A tailless survey drone needs a vertical surface at each wing tip to keep it straight. This is the right-hand one, and it comes off for transport.

- The wing ends at offset 861 mm with a chord from station 585 to 771, swept back 28 degrees. The surface should carry on from it smoothly, 0.3 mm away.
- At least 0.015 m² seen from the side.
- It may reach up to 230 mm further out. The chord plane is only 88 mm off the ground, and less as the landing pads crush.
- Fixings to be bonded into it: two 4 mm pins at stations 646 and 694, 17 mm deep, and between them at 670 a tab 12 x 1.9 mm, 18 mm past the wing's end. All lie 1.5 mm below the chord plane.
- Landing at 78 g; aim for 80 g of mass.
- 60 a year, outdoors.

The ground is close, so the surface turns up. A 52 mm bend leads from the wing into a blade at 56 degrees from the level, which ends about 150 mm above the chord plane and 131 mm further out. Seen from the side it has about 0.02 m².

A hollow, curved and handed shape at 60 a year suits printing. It is ASA, for the sun, with a wall of 0.8 mm. Two webs, 1.2 mm thick, at 32 and 57% of the chord join the walls and keep them from buckling.

At 78 g, 80 g of mass pushes with 61 N, all through the root. So the plastic there is solid from wall to wall round both pins and the tab, 19 mm deep. Three 4 mm holes in the root face vent the three cells, since trapped air would swell in the heat.

CAD program (CadQuery, mm):

```python
"""Right winglet.

It is drawn in place on the aircraft: x is the offset from the centreline, y minus the station aft of the nose, z the height over the chord plane.
The result is then turned 20 degrees about the x axis, front down, into the winglet's own axes.
"""

import math
import cadquery as cq

TIP = 861  # winglet seam
LEADING, TRAILING = 585, 771  # stations of the wing's edges at the winglet seam
CROWN, KEEL = 11.3, 6.8  # greatest height and depth there
CHORD_SHARES = (0, 0.0125, 0.05, 0.1, 0.2, 0.3, 0.4, 0.5, 0.6, 0.7, 0.8, 0.9, 1)
REFLEX_FOIL = (0, 0.24, 0.49, 0.68, 0.87, 0.9, 0.8, 0.6, 0.38, 0.215, 0.13, 0.063, 0), (0, 0.31, 0.58, 0.77, 0.98, 1.1, 1.19, 1.22, 1.17, 1.02, 0.76, 0.41, 0)
EDGE_ROUND = 0.5  # half thickness inside the trailing edge
WINGLET_R, WINGLET_RISE = 52, 56  # radius of the bend, and the blade's angle from the level
WINGLET = [(0, 585, 771, 1), (17, 597, 777, 0.96), (38, 616, 787, 0.88), (67, 646, 802, 0.78), (107, 690, 828, 0.67), (147, 735, 855, 0.57), (183, 778, 879, 0.48), (212, 813, 897, 0.4)]  # run, leading and trailing station, thickness against the root's
WINGLET_END, WINGLET_RAKE, WINGLET_SWEEP, WINGLET_CORNER = 207, 7, 29, 6  # the tip's rear corner: run, angles of its two sides, radius
WINGLET_SKEW = 20  # the winglet's own axes, in which it spans the least
WINGLET_WALL, WINGLET_BOSS, WINGLET_WEBS = 0.8, 2.5, (0.32, 0.57)
SEAM = 0.3
FIT = 0.2
LOCK_T = 1.9
LOCK_W = 12
LOCK_IN = 18
WINGLET_PINS = (646, 694)
WINGLET_LOCK_S = 670
WINGLET_LOCK_Z = -1.5
WINGLET_PIN_D = 4
WINGLET_PIN_IN = 17
UP, DOWN = 1, -1


def fair(table):
    """The natural cubic spline through (u, value) rows, straight beyond its ends."""
    u, v = zip(*table)
    n = len(u) - 1
    h = [b - a for a, b in zip(u, u[1:])]
    slope = [(b - a) / step for a, b, step in zip(v, v[1:], h)]
    pivot, rest, bend = [1.0] * n, [0.0] * n, [0.0] * (n + 1)
    for i in range(1, n):
        share = h[i - 1] / pivot[i - 1] if i > 1 else 0
        pivot[i] = 2 * (h[i - 1] + h[i]) - share * h[i - 1]
        rest[i] = 6 * (slope[i] - slope[i - 1]) - share * rest[i - 1]
    for i in range(n - 1, 0, -1):
        bend[i] = (rest[i] - h[i] * bend[i + 1]) / pivot[i]

    def at(t):
        i = min(max(sum(a <= t for a in u) - 1, 0), n - 1)
        d = min(max(t - u[i], 0), h[i])
        start = slope[i] - h[i] * (2 * bend[i] + bend[i + 1]) / 6
        jerk = (bend[i + 1] - bend[i]) / h[i]
        return v[i] + d * (start + d * (bend[i] / 2 + d * jerk / 6)) + (t - u[i] - d) * (start + d * (bend[i] + d * jerk / 2))

    return at


def columns(table):
    return [fair([(row[0], row[k]) for row in table]) for k in range(1, len(table[0]))]


def foil(shares):
    return fair([(math.sqrt(c), h) for c, h in zip(CHORD_SHARES, shares)])


def ease(t):
    return math.sin(math.pi / 2 * min(max(t, 0), 1)) ** 2


def spaced(a, b, count):
    return [a + (b - a) * k / count for k in range(count + 1)]


def crowded(a, b, count):
    """Steps that close up at both ends, where a section turns fastest."""
    return [a + (b - a) * ease(k / count) for k in range(count + 1)]


greatest = {UP: CROWN, DOWN: KEEL}
reflex_foil = {UP: foil(REFLEX_FOIL[0]), DOWN: foil(REFLEX_FOIL[1])}
winglet_leading, winglet_trailing, winglet_thickness = columns(WINGLET)


def height(s, face):
    """How far the upper or lower skin stands from the chord plane at the winglet seam."""
    share = (s - LEADING) / (TRAILING - LEADING)
    return greatest[face] * reflex_foil[face](math.sqrt(share)) + EDGE_ROUND * share * math.sqrt(math.tanh((TRAILING - s) / 2))


def curve(points):
    return cq.Edge.makeSpline(points, parameters=list(range(len(points))))


def winglet_plane(run):
    """Square to the winglet's span, so far from its root: x aft, y toward the inner face."""
    turn = min(run / WINGLET_R, math.radians(WINGLET_RISE))
    along = cq.Vector(math.cos(turn), 0, math.sin(turn))
    origin = cq.Vector(TIP + SEAM + WINGLET_R * math.sin(turn), 0, WINGLET_R * (1 - math.cos(turn))) + along * (run - WINGLET_R * turn)
    return cq.Plane(origin, xDir=(0, -1, 0), normal=along * -1)


def winglet_section(run, grow):
    """The wing's tip aerofoil at the winglet's chord and thickness, grown from the inside of its wall; the hollow stops short of both edges."""
    front, back, plane, edges = winglet_leading(run), winglet_trailing(run), winglet_plane(run), []
    for face in (UP, DOWN):
        heights = [0, *(face * winglet_thickness(run) * height(s, face) for s in crowded(LEADING, TRAILING, 20)[1:-1]), 0]
        line = [cq.Vector(s, z) for s, z in zip(crowded(front, back, 20), heights)]
        ways = [cq.Vector(0, face), *((b - a).normalized() for a, b in zip(line, line[2:])), cq.Vector(0, -face)]
        points = [plane.toWorldCoords(p + cq.Vector(-way.y, way.x) * (face * grow)) for p, way in zip(line, ways)]
        edges.append(curve(points if grow else points[2:-2]))
    if not grow:
        edges += [cq.Edge.makeLine(edges[0].positionAt(t), edges[1].positionAt(t)) for t in (0, 1)]
    return cq.Wire.assembleEdges(edges)


def winglet_web(run, share):
    middle = winglet_leading(run) + share * (winglet_trailing(run) - winglet_leading(run))
    return cq.Workplane(winglet_plane(run)).moveTo(middle, 0).rect(1.5 * WINGLET_WALL, 30).val()


def right_winglet():
    seam, end = TIP + SEAM, winglet_plane(WINGLET_END)

    hollow = cq.Workplane(obj=cq.Solid.makeLoft([winglet_section(run, 0) for run in spaced(1.2, WINGLET_END - 14, 16)]))
    for share in WINGLET_WEBS:
        hollow = hollow.cut(cq.Workplane(obj=cq.Solid.makeLoft([winglet_web(run, share) for run in spaced(0, WINGLET_END, 16)])))
    for s, width in [(WINGLET_LOCK_S, LOCK_W), *((s, WINGLET_PIN_D) for s in WINGLET_PINS)]:
        # bosses from wall to wall, round the tab and the pins
        hollow = hollow.cut(cq.Workplane(origin=(seam, -s, 0)).box(2 * LOCK_IN + 2, width + 2 * WINGLET_BOSS, 50))

    rake, sweep = math.radians(WINGLET_RAKE), math.radians(WINGLET_SWEEP)
    ahead = cq.Vector(-400 * math.cos(rake), -400 * math.sin(rake))
    inboard = cq.Vector(-300 * math.sin(sweep), -300 * math.cos(sweep))
    corner = end.toWorldCoords((winglet_trailing(WINGLET_END), 0))
    planform = (
        cq.Workplane(cq.Plane(corner, xDir=end.xDir, normal=end.yDir))
        .polyline([ahead, cq.Vector(0, 0), inboard, ahead + inboard])
        .close()
        .extrude(WINGLET_R, both=True)
        .edges(cq.selectors.ParallelDirSelector(end.yDir))
        .fillet(WINGLET_CORNER)
    )

    root = cq.Workplane("YZ", origin=(seam, 0, 0))
    lock = root.center(-WINGLET_LOCK_S, WINGLET_LOCK_Z).rect(LOCK_W + FIT, LOCK_T + FIT).extrude(LOCK_IN + FIT / 2, both=True)
    pins = (
        cq.Workplane("YZ", origin=(seam, 0, 0))
        .pushPoints([(-s, WINGLET_LOCK_Z) for s in WINGLET_PINS])
        .circle((WINGLET_PIN_D + FIT) / 2)
        .extrude(WINGLET_PIN_IN + FIT / 2, both=True)
    )
    vents = (
        cq.Workplane("YZ", origin=(seam, 0, 0))
        .pushPoints([(-615, 1), (-656, 0), (-715, -2)])
        .circle(2)
        .extrude(3, both=True)
    )

    return (
        cq.Workplane(obj=cq.Solid.makeLoft([winglet_section(run, WINGLET_WALL) for run in spaced(0, WINGLET[-1][0], 18)]))
        .intersect(planform)
        .cut(hollow)
        .cut(lock)
        .cut(pins)
        .cut(vents)
    )


result = right_winglet().rotate((0, 0, 0), (1, 0, 0), -WINGLET_SKEW)
```
